- Returns a front derailleur's cage when the cable is let out. It works between the inner link and the cage, round their common pin.
- Torque: at least 560 N mm at rest; at least 750 N mm after 17° of further swing; at most 1,260 N mm after 28°.
- Datum: pin axis; x rearward from the middle, y outboard, z up.
- Two sleeves on the pin: 7.1 mm outside, with rims up to 14.4 mm apart.
- Link: a floor at x −9 to −4.7, 5.6 mm from the axis and leaning 35° inboard from upright.
- Cage plate: a flat at y 6.3, behind x 1.5, down to z −10; lower down it steps away. Nothing else comes within 6.3 mm of the axis.
- Rain and salt; 60,000 a year.

Torque is wanted in a short, narrow space, and this decides the wire. A round wire of 1.6 mm has I = 0.32 mm⁴. A flat-sided one, 1.6 mm along the pin and 1.8 mm deep, has 0.72 mm⁴ in the same length.

Six coils at 4.7 mm mean radius, with a third of the legs, make about 189 mm of active wire and 13.8 N mm per degree. Fitted with 50° of wind-up, the spring gives 690 N mm at rest, 925 at 17° and 1,080 at 28°. Nominal bending stress reaches about 1,340 MPa, so it needs high-tensile spring steel, stress relieved after coiling and zinc coated. Its life must be tested.

The coil is 7.6 mm inside. Winding it up by 28° takes about 0.1 mm off that, so it can't grip the sleeves. It does rest on them: both legs push the coil inboard, together with over 100 N. A 2.05 mm pitch keeps the turns apart.

The legs are straight, 11 mm to the link and 16 mm to the cage plate, and need no hooks.

CAD program (CadQuery, mm):

```python
"""Spring as fitted at rest, already wound up by 50°. Free, it has 5.95 turns of 4.81 mm mean radius."""

import math

import cadquery as cq

WIRE_W, WIRE, WIRE_EDGE, COIL_R, COIL_PITCH, COILS = 1.6, 1.8, 0.3, 4.7, 2.05, 6
LEG_ANGLE = (35, 3.6)
LEG_L = (11, 16)
COIL_TURNS = COILS + (LEG_ANGLE[0] - LEG_ANGLE[1]) / 360
COIL_L = COIL_TURNS * COIL_PITCH

start = math.radians(LEG_ANGLE[0])
radial = cq.Vector(0, math.cos(start), math.sin(start))
coil_plane = cq.Plane(origin=(-COIL_L / 2, 0, 0), xDir=radial, normal=(1, 0, 0))
coil = cq.Wire.makeHelix(COIL_PITCH, COIL_L, COIL_R, lefthand=True).moved(cq.Location(coil_plane))

wire = cq.Sketch().rect(WIRE_W, WIRE).vertices().fillet(WIRE_EDGE)
wire_plane = cq.Plane(
    origin=coil_plane.toWorldCoords((COIL_R, 0, 0)),
    xDir=(1, 0, 0),
    normal=(0, -math.sin(start), math.cos(start)),
)
spring = cq.Workplane(wire_plane).placeSketch(wire).sweep(coil, isFrenet=True)

ends = spring.faces("%PLANE").sort(lambda f: f.Center().x).vals()
for end, angle, side, length in zip(ends, LEG_ANGLE, (-1, 1), LEG_L):
    a = math.radians(angle)
    along = cq.Vector(0, -math.sin(a), math.cos(a)) * (-side * length)
    spring = spring.union(cq.Workplane(obj=cq.Solid.extrudeLinear(end, along)))

result = spring
```
